This is the connector on top of a prosthetic ankle, to which the user's pylon is clamped. Above the top of the ankle's dome it must present the modular system's male pyramid: 17 mm across its top, 11 mm high, four faces undercut 15°, gripped by the receiver's hardened M8 set screws. Below, it is carried by an aluminium frame, which has 31 mm of depth between the top of the dome and a room that holds electronics and can be reached with a tool. The joint bears 1,226 N of weight, 190 N m of bending and 50 N m of twist, and the receiver also pulls upward on the head. The faces must stay square to the foot. Water from the pylon must not reach the electronics. 1,000 are made each year.

Set screws would dent aluminium, so the head is stainless 420, hardened and tempered. It is turned, and its four faces are then milled.

A solid shank, 18 mm across and 22 mm long, carries the bending into the frame: 190 N m / 573 mm³ = 330 MPa at its full section. A 22 mm flange covers the socket's mouth, but with play round it; retaining compound fills the socket round shank and dowels, and keeps water from the screw's hole in its floor.

The head's neck is weaker than the shank: 12.9 mm square, with the 9 mm hole through it. If the receiver's seat on the dome took no share, it would see 190 N m / 311 mm³ = 610 MPa across its faces, and 860 MPa across its corners. The drawing must therefore ask for 420 at about 50 HRC, which yields at about 1,300 MPa; tempered soft, to a yield of 600 MPa, it would not do.

Two half-round keyways on opposite sides of the shank take 4 mm dowels that lie half in the frame. They square the faces to the foot and carry the twist. Each sees 50 / 0.018 = 2.8 kN over about 31 mm², or 90 MPa. The keyways stop 5.4 mm below the dome's top, so the most heavily bent part of the shank stays whole.

A screw in the M8 thread below draws the shank onto its socket's floor, against the receiver's pull. The 9 mm hole in the head is blind, so it gives water no way through.

The model, in CadQuery:

```python
"""Pyramid. Hardened and tempered. Its solid shank takes the bending: 190 N m would give 330 MPa there. Two dowels lie half in it and half in the frame,
square its faces to the foot and carry the twist, 50 N m at 90 MPa. A screw draws it onto the socket's floor against the receiver's pull."""

from math import cos, radians, sin, tan
import cadquery as cq

BUILD_HEIGHT = 175
ANKLE_Z = 52
LEAD_IN = 0.5
DOME_TOP = BUILD_HEIGHT - ANKLE_Z
PYRAMID_H, PYRAMID_AF, PYRAMID_ANGLE, PYRAMID_ROOT_R, PYRAMID_BORE = 11.2, 17, 15, 3.2, 9
PYRAMID_CONE, PYRAMID_FLANGE, PYRAMID_FLANGE_T = (19, 20.4), 22, 1.5
PYRAMID_HOLE, PYRAMID_SHANK, PYRAMID_SHANK_L, PYRAMID_BLEND = 10, 18, 22, 0.8  # the hole is blind, so nothing drains into the frame
PYRAMID_SCREW = 8
PYRAMID_TAP = (13, 15.5)
DOWEL_D, DOWEL_L, DOWEL_Z, DOWEL_PLAY = 4, 20, 95, 0.1
PYRAMID_END = -PYRAMID_FLANGE_T - PYRAMID_SHANK_L
GLUE = 0.04


def turned(points):
    """A closed outline of (radius, z), revolved about z."""
    return cq.Workplane("XZ").polyline(points).close().revolve(360, (0, 0, 0), (0, 1, 0))


def mouth(d, size):
    """The chamfer of a bore that runs down from z = 0."""
    return turned([(0, 0), (d / 2 + size, 0), (d / 2 - 0.5, -size - 0.5), (0, -size - 0.5)])


def drilled(d, depth):
    """A blind hole from z = 0 down to depth, with the drill's point."""
    return turned([(0, 3), (d / 2, 3), (d / 2, -depth), (0, -depth - 0.18 * d)])


def tapped(d, pitch, thread, depth):
    """A blind tapped hole from z = 0 down: the thread at its major diameter, then the tap drill."""
    core = (d - pitch) / 2
    return turned([(0, 3), (d / 2, 3), (d / 2, -thread), (core, -thread), (core, -depth), (0, -depth - 0.36 * core)])


def pyramid_flank():
    """What is milled from one face of the pyramid."""
    slope, r = radians(PYRAMID_ANGLE), PYRAMID_ROOT_R
    z = r * (1 + sin(slope))
    foot = PYRAMID_AF / 2 - (PYRAMID_H - z) * tan(slope)
    top = (PYRAMID_AF / 2 + 2 * tan(slope), PYRAMID_H + 2)
    return (
        cq.Workplane("XZ")
        .moveTo(foot + r * cos(slope), 0)
        .lineTo(15, 0)
        .lineTo(15, top[1])
        .lineTo(*top)
        .lineTo(foot, z)
        .tangentArcPoint((foot + r * cos(slope), 0), relative=False)
        .close()
        .extrude(15, both=True)
    )


def pyramid_shank():
    r, seat = (PYRAMID_SHANK - GLUE) / 2, -PYRAMID_FLANGE_T
    return [(r - LEAD_IN, PYRAMID_END), (r, PYRAMID_END + 2 * LEAD_IN), (r, seat), (PYRAMID_FLANGE / 2, seat)]


def pyramid_head():
    flange, root, top = PYRAMID_FLANGE / 2, PYRAMID_CONE[0] / 2, PYRAMID_CONE[1] / 2
    return [(flange, -0.3), (flange - 0.3, 0), (root + 0.8, 0), (root, 1.5), (top, PYRAMID_H - 0.5), (top - 0.5, PYRAMID_H)]


KEYWAY_END = DOWEL_Z + DOWEL_L + 0.5 - DOME_TOP

flank, shank, r = pyramid_flank(), pyramid_shank(), (DOWEL_D + DOWEL_PLAY) / 2
holes = [
    drilled(PYRAMID_BORE, PYRAMID_HOLE).translate((0, 0, PYRAMID_H)),
    mouth(PYRAMID_BORE, 0.3).translate((0, 0, PYRAMID_H)),
    tapped(PYRAMID_SCREW, 1.25, *PYRAMID_TAP).rotate((0, 0, 0), (1, 0, 0), 180).translate((0, 0, PYRAMID_END)),
]
keyway = (
    cq.Workplane("XY", origin=(PYRAMID_SHANK / 2, 0, KEYWAY_END))
    .circle(r)
    .extrude(-PYRAMID_SHANK_L)
    .union(cq.Workplane("XY", origin=(PYRAMID_SHANK / 2, 0, KEYWAY_END)).sphere(r))
)

# the corner between shank and flange
corner_r, seat = shank[2]
corner = cq.selectors.BoxSelector(
    (-corner_r - 0.5, -corner_r - 0.5, seat - 0.1), (corner_r + 0.5, corner_r + 0.5, seat + 0.1), boundingbox=True
)

pyramid = turned([(0, PYRAMID_END), *shank, *pyramid_head(), (0, PYRAMID_H)]).edges(corner).fillet(PYRAMID_BLEND)
for angle in (0, 90, 180, 270):
    pyramid = pyramid.cut(flank.rotate((0, 0, 0), (0, 0, 1), angle))
for hole in holes:
    pyramid = pyramid.cut(hole)
for angle in (0, 180):
    pyramid = pyramid.cut(keyway.rotate((0, 0, 0), (0, 0, 1), angle))

result = pyramid
```
